Two hooks that carry an empty pallet must swing together, one at each end of a robot's gripper. This part joins them; there are two in each gripper, 800 a year. Measured from its middle, it turns in two bearings of 25 mm bore that reach from 272 to 305 mm on either side. Keyless clamps of the same bore hold the hooks, and end 394 mm out on one shaft and 406 mm out on the other. A 12 mm thick lever, driven by an air cylinder, is welded on at 340 mm on one side only. A side push on the pallet can bring 101 N m, half of it from the far hook, whose tip then lies 422 mm below the axis.

Bearings and clamps all have a 25 mm bore, so a plain bar fits them without any turning. Bright-drawn S235 is straight and close enough in diameter as delivered, and it welds well to the lever. It is sawn to length, and zinc-plated after welding.

Torsion is modest. The lever sits between the two hooks, so the bar carries half of the 101 N m on either side of it: 16 × 50.5 N m / (π × 25³ mm³) = 16.5 MPa. Twist matters more, because the lever drives the far hook through about 716 mm of bar. 50 N m turn it by 0.7°, or 5 mm at the hook's tip, which a pallet tolerates. A tube of the same diameter would twist further.

At 830 mm it stands 9 mm beyond the outer pair of clamps and 21 mm beyond the inner pair. One length therefore serves both shafts. There are no keyways or flats, so the hooks can be set to any angle before they are clamped.

The model, in build123d:

```python
"""Hook shaft."""

from build123d import *

def outline(points):
    """A polygon; a third number rounds that corner."""
    points = [p for p, q in zip(points, points[1:] + points[:1]) if tuple(p[:2]) != tuple(q[:2])]
    with BuildSketch() as sketch:
        with BuildLine():
            Polyline([p[:2] for p in points], close=True)
        make_face()
        for p in points:
            if len(p) > 2 and p[2]:
                fillet(sketch.vertices().sort_by_distance((*p[:2], 0))[0], p[2])
    return sketch.sketch


def spun(profile, plane=Plane.XY):
    """A profile of (radius, height) revolved about the plane's z."""
    with BuildPart() as part:
        with BuildSketch(Plane(plane.origin, plane.x_dir, -plane.y_dir)):
            add(outline(profile))
        revolve(axis=Axis(plane.origin, plane.z_dir))
    return part.part


SHAFT_D = 25
SHAFT_L = 830
r0 = 0
r1 = SHAFT_D / 2
h0 = -SHAFT_L / 2
h1 = SHAFT_L / 2
plane = Plane.XY

result = spun([(r0, h0), (r1, h0), (r1, h1), (r0, h1)], plane)
```
